This member spans the gap between two round pods under water, and carries one end of an instrument tray.

All sizes are from mid-span. On each pod a bracket offers a level ledge, 30 mm wide and 24 mm deep, that runs from 345 mm out to the bracket's plate at 385 mm. It has a vertical M8 thread at 361 mm. The tray's lips lie on top of the member, and are bolted with M6 at 250 mm each side; there must be room for a nut beneath. With shock, the tray brings 565 N to the more heavily loaded member, shared by its two bolts. Keep the member shallow, as it lies across the flow: 40 mm at most. It stays in sea water for days. Twenty a year.

A channel with its open side down drops over both ledges, so it can't turn on its bolts. It also leaves the M6 nuts open from below. Such a section is sold by the length, and 20 a year only need sawing and drilling.

I take 40 x 30 x 3 mm channel in 6063-T6, which stands sea water well. Inside it is 34 mm wide, which leaves 2 mm on each side of the 30 mm ledge.

It is 756 mm long. Each end stops 7 mm short of the bracket's plate, and lies 17 mm beyond its M8 bolt.

The worst section is at a tray bolt, 111 mm inboard of the support: 282 N x 111 mm = 31 N m. With the 6.6 mm hole taken out, the section has about 23,800 mm⁴ and the legs' edges lie 19 mm from the neutral line. The stress is about 25 MPa, so a deeper bar would only add drag.

Four holes in the web do all the fastening: 6.6 mm for the tray and 9 mm for the brackets.

CAD program (CadQuery, mm):

```python
"""Cross bar."""

import cadquery as cq

POD_AT = 515  # centre line to a pod's axis, each way
CLEAR = {3: 3.4, 4: 4.5, 5: 5.5, 6: 6.6, 8: 9}
BAR = (30, 40)
BAR_T = 3
BAR_END, BAR_BOLT_AT, TRAY_BOLT_AT = 137, 154, 250  # the first two from the pod's axis

BAR_LENGTH = 2 * (POD_AT - BAR_END)

bar = (
    cq.Workplane("XY")
    .box(BAR_LENGTH, BAR[1], BAR[0])
    .cut(cq.Workplane("XY").box(BAR_LENGTH, BAR[1] - 2 * BAR_T, BAR[0]).translate((0, 0, -BAR_T)))
)

for x, d in ((TRAY_BOLT_AT, CLEAR[6]), (POD_AT - BAR_BOLT_AT, CLEAR[8])):
    bar = (
        bar.faces(">Z")
        .workplane(origin=(0, 0, 0))
        .pushPoints([(-x, 0), (x, 0)])
        .hole(d, BAR_T + 1)
    )

result = bar
```
